- Needed: 1,000 a year, for a head that twists tie wire round cables.
- It carries the twisting tool and a cutter cam, and is driven by a gear motor: 720 rpm, 0.45 N·m, 0.75 N·m peak. The cam adds 200 N radially at z -15.7.
- z runs along the axis toward the tool.
- Two flanged ball bearings, bore 8, lie at z -7.4 to -2.4 and -27.1 to -22.1. With a shim on each, the outer faces are at z -1.9 and -27.6.
- Tool: bore 8, 8 deep, from z -1.9 forward; 2 mm cross pin at z 2.1.
- Cam: bore 8.02, z -17.7 to -9, M3 set screw at z -11.3.
- Motor shaft: 6 mm with a flat 0.5 deep, tip at z -51; the gearbox boss ends at z -60. The motor has its own bearings and may sit slightly off axis.
- A 5 x 2 mm magnet must pass a sensor beside z -53.5.
- The tool's cross pin runs in line with the magnet. Seen from the tool, the cam's set screw stands 90° anticlockwise from the magnet.
- Greased, inside a housing open to dust.

The motor and spindle each have their own bearings, so a rigid joint would make them fight. The rear hub therefore has a D-shaped socket with 0.1 mm of play all round the motor's shaft.

The play alone frees the bearings only while no torque passes. Under torque the single flat drives on one edge, 1.5 mm off the axis, and nothing balances it until the hub has moved 0.1 mm sideways and touches the shaft's round side. With a 7 mm neck, bending the spindle that far would take about 240 N at the hub, which the motor's bearings must carry too, and would put about 600 N on the spindle's rear bearing. The neck is therefore 4 mm thick, with 1 mm radii at its ends. That leaves a push of about 47 N on the motor's shaft, and about 120 N from it on the rear bearing.

The hub is 14 mm across. That leaves 1.9 mm of steel between the magnet's pocket and the socket. Both bearings and the cam go on from the front, over a straight 8 mm shaft, up to a 10.4 mm collar that meets the rear shim. Ahead of the front bearing the shaft is 0.03 mm smaller, so the tool slides on before it is pinned.

A milled flat under the set screw fixes the cam's angle. The cam's 200 N between the bearings gives 0.98 N·m, or 19 MPa in 8 mm, and 0.75 N·m gives 60 MPa in the 4 mm neck. The push at the hub adds the most: 1.2 N·m at the neck's front end, or 190 MPa. 42CrMo4 bought quenched and tempered bears that well below its yield, and needs no further hardening. The shaft is turned, then milled and drilled in one set-up. Its neck is thinned last, so that the hub doesn't give while its socket and pocket are cut.

The model, in FreeCAD:

```python
"""Spindle. The gear motor's flatted shaft has play in its hub, as the motor may sit slightly off axis. The hub carries the home magnet."""

import FreeCAD as App
import Part
from FreeCAD import Vector


REACH = 20
CAM_Y = -17.7
CAM_SCREW = 6.4
FLAT_DEPTH = 0.5
FLAT_L = 4
SHAFT_D = 8
FLANGE_T = 1.1
SHIM_T = 0.5
FRONT_WALL = (-8.5, -3.5)
REAR_WALL = (-26, -21)
HEAD_Y, COLLAR_Y = FRONT_WALL[1] + FLANGE_T + SHIM_T, REAR_WALL[0] - FLANGE_T - SHIM_T
HEAD_PIN = 4
SPINDLE_TIP, COLLAR_D, SPINDLE_NECK, HUB_D, HUB_Y, HUB_BORE, HUB_FLOAT = 5.5, 10.4, 4, 14, (-58, -47.5), 7.5, 0.1
SPINDLE_NECK_R = 1  # at the ends of the neck, which is thin so that it gives when the motor's flat pushes the hub sideways
HOME_Y = -53.5
PIN_D = 2
HOME_POCKET = 5.1
MAGNET_T = 2
OUTPUT_D = 6


def section(points):
    """Half of a round piece, as (radius, z)."""
    corners = [Vector(r, 0, z) for r, z in points]
    return Part.Face(Part.makePolygon(corners + corners[:1]))


def d_hole(d, flat, depth):
    """A round hole with a flat on +X, so far from its axis."""
    hole = Part.makeCylinder(d / 2, depth)
    return hole.cut(Part.makeBox(d, 2 * d, depth + 2, Vector(flat, -d, -1)))


SPINDLE_FRONT = [(SHAFT_D / 2 - 0.5, SPINDLE_TIP), (SHAFT_D / 2 - 0.015, SPINDLE_TIP - 0.5), (SHAFT_D / 2 - 0.015, HEAD_Y), (SHAFT_D / 2, HEAD_Y - 0.2), (SHAFT_D / 2, COLLAR_Y),
                 (COLLAR_D / 2, COLLAR_Y), (COLLAR_D / 2, COLLAR_Y - 2)]
SPINDLE_BACK = [(SPINDLE_NECK / 2, COLLAR_Y - 2), (SPINDLE_NECK / 2, HUB_Y[1]), (HUB_D / 2, HUB_Y[1]), (HUB_D / 2, HUB_Y[0] + 0.5), (HUB_D / 2 - 0.5, HUB_Y[0])]


def hub_socket():
    flat = OUTPUT_D / 2 - FLAT_DEPTH + HUB_FLOAT
    socket = d_hole(OUTPUT_D + 2 * HUB_FLOAT, flat, HUB_BORE)
    corners = [e for e in socket.Edges
               if abs(e.CenterOfMass.x - flat) < 1e-4 and abs(e.BoundBox.ZLength - HUB_BORE) < 1e-3]
    return socket.makeFillet(1, corners).translated(Vector(0, 0, HUB_Y[0]))


spindle = section([(0, SPINDLE_TIP), *SPINDLE_FRONT, *SPINDLE_BACK, (0, HUB_Y[0])]).revolve(Vector(0, 0, 0), Vector(0, 0, 1), 360)
neck_ends = [e for e in spindle.Edges
             if isinstance(e.Curve, Part.Circle) and abs(e.Curve.Radius - SPINDLE_NECK / 2) < 1e-4]
spindle = spindle.makeFillet(SPINDLE_NECK_R, neck_ends)
spindle = spindle.cut(hub_socket())
spindle = spindle.cut(Part.makeBox(SHAFT_D, SHAFT_D, FLAT_L,
                                   Vector(SHAFT_D / 2 - FLAT_DEPTH, -SHAFT_D / 2, CAM_Y + CAM_SCREW - FLAT_L / 2)))
spindle = spindle.cut(Part.makeCylinder(PIN_D / 2, 2 * REACH, Vector(0, -REACH, HEAD_Y + HEAD_PIN), Vector(0, 1, 0)))
spindle = spindle.cut(Part.makeCylinder(HOME_POCKET / 2, REACH - HUB_D / 2 + MAGNET_T, Vector(0, -REACH, HOME_Y), Vector(0, 1, 0)))

result = spindle
Part.show(result)
```
